A walking robot of about 450 g stands on this foot alone at every other step, with its weight near the ankle's roll axis. Design the right foot, to stand as low as it can.

Datum: the roll axis, which runs fore and aft; x outboard, y back from the ankle's pitch axis, z up, in mm. The other foot's axis is 30 inboard, and the feet must not touch.

The ankle block above fills y −5.75 to 17.25 down to z −5.75 and reaches out to x 19.5, where a lip 4.5 wide puts its corner at z −7.1; a servo ear reaches x 21.75, and the round boss for its screw x 22.15. The body leans up to 17° outboard over the planted foot; a lifted foot rolls up to 25° each way.

On the axis the block has a pin head, 4.5 across, from y −5.75 to −7.45, and a servo horn with its rear face at y 23.35 and a 10.7 long arm pointing down. The shaft is tapped M2 and stalls at 0.18 N m. Flat desks; 200 a year.

The leaning block sets the height. Its corner lies 20.75 mm from the axis, and at 17° it dips to 20.75 × sin 37° = 12.5 mm. A solid sole would have to lie wholly below that. I cut a window of 18.1 × 23.9 mm instead and put the sole's underside at 12.7 mm, so the corner sinks into the sole and still clears the desk. On a lifted foot at 25° the corner comes out 2 mm below the sole, and the block's underside crosses the sole's top at x 5.05, just clear of the window's inboard edge at x 4.5. Rolled 25° the other way, the inner servo ear stays 0.5 mm above the sole.

The sole is 4 mm thick and 63 mm long. It runs 11.8 mm inboard, which leaves 6.4 mm between the feet, and 30 mm outboard, where there is room.

Two lugs rise from it. The front one, 2.8 mm thick, snaps over the pin head; the rear one, 3.6 mm, slides up over the horn and takes the M2 screw. Sintered PA12 allows that spring and the blind grooves. The foot is built on edge, which keeps the sole from warping and lays the lugs along the layers.

CAD program (build123d, mm):

```python
"""Right foot. The left one is drawn with x outboard and then mirrored, so outboard is -x in the result."""

import math
from functools import cache
from build123d import *

CUT = Mode.SUBTRACT
SERVO_W = 11.5
BOSS_H = 24
NEAR = SERVO_W / 2
SPLINE_H = 2.6
HORN_R, HORN_TIP_R, HORN_ARM, HORN_T, HORN_WEB, HORN_FIT = 3.3, 1.7, 9, 1.6, 0.5, 0.2
RIB_R, RIB_CRUSH = 0.6, 0.07  # crush ribs in the horn's seat
HORN_TOP = BOSS_H + SPLINE_H + HORN_WEB
IDLE_WALL = 2
PIN_HEAD_D = 4.5
PIN_HEAD_H = 1.7
PIN_BARB, PIN_FIT, CHANNEL_L = 0.75, 0.15, 9
MARK_W, MARK_DEEP, MARK_SPAN = 0.6, 0.4, (3.8, 13)  # the lines that a joint is zeroed by
IDLE_IN, IDLE_OUT = -IDLE_WALL - 0.3, -5.1
DRIVEN_IN, DRIVEN_OUT = BOSS_H + 0.8, 28.4
CLEAR_D = 2.3
ROLL_Y = -NEAR + IDLE_WALL
SOLE_DROP, SOLE_T, SOLE_EDGE, SOLE_CORNER = 12.7, 4, 1.4, 3
SOLE_IN, SOLE_OUT, SOLE_HALF, SOLE_STRAIGHT, TOE_IN, TOE_OUT = -11.8, 30, 31.5, 16, -4, 19
LUG_R, LUG_BASE = 5.6, (-5.2, 8.8)
SOLE_WINDOW = (4.5, 22.6, -6.1, 17.8)


def brick(x0, x1, y0, y1, z0, z1, mode=Mode.ADD):
    with Locations(((x0 + x1) / 2, (y0 + y1) / 2, (z0 + z1) / 2)):
        Box(abs(x1 - x0), abs(y1 - y0), abs(z1 - z0), mode=mode)


def post(d, z0, z1, x=0, y=0, mode=Mode.ADD):
    with Locations((x, y, (z0 + z1) / 2)):
        Cylinder(d / 2, abs(z1 - z0), mode=mode)


def frame(origin, x_dir, z_dir, side=1):
    """A place, given for the left side."""
    flip = lambda v: (side * v[0], v[1], v[2])
    return Location(Plane(flip(origin), flip(x_dir), flip(z_dir)))


def wrap(circles, plane=Plane.XY):
    """The outline that wraps the circles (u, v, radius), which are given anticlockwise."""
    pairs = list(zip(circles, [*circles[1:], circles[0]]))
    normals = [math.atan2(b[1] - a[1], b[0] - a[0]) - math.acos((a[2] - b[2]) / math.dist(a[:2], b[:2])) for a, b in pairs]
    rim = lambda c, t: (c[0] + c[2] * math.cos(t), c[1] + c[2] * math.sin(t))
    with BuildSketch(plane) as outline:
        with BuildLine():
            for (a, b), before, after in zip(pairs, [normals[-1], *normals], normals):
                ThreePointArc(rim(a, before), rim(a, before + (after - before) % math.tau / 2), rim(a, after))
                Line(rim(a, after), rim(b, after))
        make_face()
    return outline.sketch


def zero_line(pivot, along, out):
    """A line in a driven cheek's face. In the upright stance it lies along the servo and points to the hole in its ear."""
    with Locations(frame(pivot, along, out)):
        brick(*MARK_SPAN, -MARK_W / 2, MARK_W / 2, -MARK_DEEP, 0, CUT)


def horn_outline(z, more=0):
    return wrap([(0, 0, HORN_R + more), (HORN_ARM, 0, HORN_TIP_R + more)], Plane.XY.offset(z))


@cache
def horn_seat(channel=True):
    """Keys the horn, whose arm points to +x and wedges between four crush ribs. In a fork's cheek it slides in from -x through a flared channel."""
    half, flank = HORN_R + HORN_FIT, math.asin((HORN_R - HORN_TIP_R) / HORN_ARM)
    ribs = [(x + (r + RIB_R - RIB_CRUSH) * math.sin(flank), s * (r + RIB_R - RIB_CRUSH) * math.cos(flank))
            for x, r in ((0, HORN_R), (HORN_ARM, HORN_TIP_R)) for s in (1, -1)]
    with BuildPart() as seat:
        extrude(horn_outline(BOSS_H, HORN_FIT), HORN_TOP - BOSS_H)
        if channel:
            with BuildSketch(Plane.XY.offset(BOSS_H)):
                Polygon((0, -half), (0, half), (-half, half), (-CHANNEL_L, half + 1), (-CHANNEL_L, -half - 1), (-half, -half), align=None)
            extrude(amount=HORN_TOP - BOSS_H)
        with Locations(*[(x, y, HORN_TOP - HORN_T) for x, y in ribs]):
            Cylinder(RIB_R, HORN_T, align=(Align.CENTER, Align.CENTER, Align.MIN), mode=CUT)
            if not channel:  # lead-in for a horn that is pushed in along its axis
                Cone(RIB_R - HORN_FIT, RIB_R, RIB_R, align=(Align.CENTER, Align.CENTER, Align.MAX), mode=CUT)
        post(CLEAR_D, HORN_TOP, HORN_TOP + 5)
    return seat.part


@cache
def pin_seat():
    """A blind socket for the pivot pin's head, reached from -x over a ramp that springs the cheek aside.
    The head can't tip or lift over the barb: the pin is fast in the link, and the screwed horn locates the link. A blade under the cheek lets it go."""
    r, floor = PIN_HEAD_D / 2 + PIN_FIT, -IDLE_WALL - PIN_HEAD_H
    with BuildPart() as seat:
        with BuildSketch(Plane.XZ):
            Polygon((0, -IDLE_WALL), (-CHANNEL_L, -IDLE_WALL), (-CHANNEL_L, floor - PIN_FIT), (-2.5 * r, floor - PIN_FIT),
                    (-1.4 * r, floor + PIN_BARB), (0, floor + PIN_BARB), align=None)
        extrude(amount=r - PIN_FIT / 3, both=True)
        post(2 * r, floor - PIN_FIT, -IDLE_WALL)
    return seat.part


FOOT_FORK = frame((0, ROLL_Y, 0), (0, 0, -1), (0, 1, 0))


@cache
def make_left_foot():
    """A sole with clipped corners and two lugs. The ankle block dips into the window as the body leans over the foot."""
    top, r = SOLE_T - SOLE_DROP, 0.4
    lug = [(0, 0, LUG_R), (LUG_BASE[0] + r, top - 1, r), (LUG_BASE[1], top - 1, r)]
    front = [(SOLE_IN, -SOLE_STRAIGHT), (TOE_IN, -SOLE_HALF), (TOE_OUT, -SOLE_HALF), (SOLE_OUT, -SOLE_STRAIGHT)]
    with BuildPart() as part:
        with BuildSketch(Plane.XY.offset(-SOLE_DROP)) as sole:
            Polygon(*front, *[(x, -y) for x, y in reversed(front)], align=None)
            fillet(sole.vertices(), SOLE_CORNER)
        extrude(amount=SOLE_T)
        fillet(part.faces().sort_by(Axis.Z)[-1].edges(), SOLE_EDGE)
        chamfer(part.faces().sort_by(Axis.Z)[0].edges(), 0.4)
        brick(*SOLE_WINDOW, -SOLE_DROP, top, CUT)
        for y0, y1 in ((IDLE_OUT, IDLE_IN), (DRIVEN_IN, DRIVEN_OUT)):
            extrude(wrap(lug, Plane.XZ.offset(-ROLL_Y - y1)), y1 - y0)
        zero_line((0, ROLL_Y + DRIVEN_OUT, 0), (-1, 0, 0), (0, 1, 0))
        with Locations(FOOT_FORK):
            add(horn_seat(), mode=CUT)
            add(pin_seat(), mode=CUT)
    return part.part


piece = make_left_foot()

with BuildPart() as other:
    add(piece)
    mirror(about=Plane.YZ, mode=Mode.REPLACE)

result = other.part
```
